Cartons on a roller conveyor need a smooth edge to slide along. One guide lines each side rail of a 2,405 mm conveyor module, and modules may stand end to end.

Datum: the module's end, and the row of threads on the rail's inner face.
- M5 threads at 150, 1,202.5 and 2,255 mm.
- Roller tops lie 22 mm below this row, the rail's top edge 18 mm above it.
- The rollers end 5 mm from the rail; nothing may drop into that gap.
- A sensor looks across the lane on the row's line, at 467.5 or 2,147.5 mm, through a 14 mm hole in the rail.
- Cartons weigh up to 8 kg and rub along the guide; nothing may catch them.
- The same part should serve both sides.
- 400 a year: ten per installation.

The rail backs the guide over its whole length, so it needs a smooth surface rather than strength. Aluminium flat bar of 30 x 8 mm, sawn and anodised, gives that.

At 30 mm high it clears the roller tops by 7 mm and stays 3 mm under the rail's edge. Its 8 mm thickness covers the 5 mm gap beside the rollers. It also hides the screws: a counterbore 5.5 mm deep sinks the 5 mm head of an M5 screw, and 2.5 mm of metal remains under it.

The bar is 2,403 mm long, 1 mm short at each end, so neighbouring modules don't press their guides together. Where the next module stands 1 mm further into the lane, a square end would show a 1 mm step that catches a carton's corner. Both ends therefore have a bevel on the counterbored face, 3 mm deep and 15 mm long, which keeps the tip 2 mm behind the carton's path even there; the 5 mm left at the tip still covers the gap beside the rollers. Both sensor windows, 14 mm across, are drilled in every bar. All holes lie on its middle line, so it can be turned over to fit either rail. One part number then covers all ten places.

The part in OpenSCAD (millimetres):

```openscad
// Side guide. x counts from the module's end and z from the row of threads; the rail's inner face is at y = -4, and the counterbores face the lane.

$fn = 96;
eps = 0.01;

clear_d = 5.5;  // M5 screw
sink_d = 10;
sink_depth = 5.5;

module_length = 2405;
roller_pitch = 105;
rollers = 22;
first_roller_x = (module_length - (rollers - 1) * roller_pitch) / 2;

thick = 8;
height = 30;
bevel_length = 15;  // length and depth, on the lane side of both ends
bevel_depth = 3;
guide_x = [150, module_length / 2, module_length - 150];
sensor_gap = [3, 19];
sensor_x = [for (gap = sensor_gap) first_roller_x + (gap + 0.5) * roller_pitch];
sensor_window = 14;

// A hole from the lane side towards the rail's inner face
module drill(x, d, depth) {
    translate([x, thick / 2 + eps, 0])
        rotate([90, 0, 0])
            cylinder(d = d, h = depth + eps);
}

module rail() {
    start = 1;
    end = module_length - 1;

    // a carton slides up the bevel where the next module stands further into the lane
    linear_extrude(height, center = true)
        polygon([
            [start, -thick / 2],
            [end, -thick / 2],
            [end, thick / 2 - bevel_depth],
            [end - bevel_length, thick / 2],
            [start + bevel_length, thick / 2],
            [start, thick / 2 - bevel_depth]
        ]);
}

module side_guide() {
    difference() {
        rail();

        for (x = guide_x) {
            drill(x, clear_d, thick + eps);
            drill(x, sink_d, sink_depth);
        }

        for (x = sensor_x)
            drill(x, sensor_window, thick + eps);
    }
}

side_guide();
```
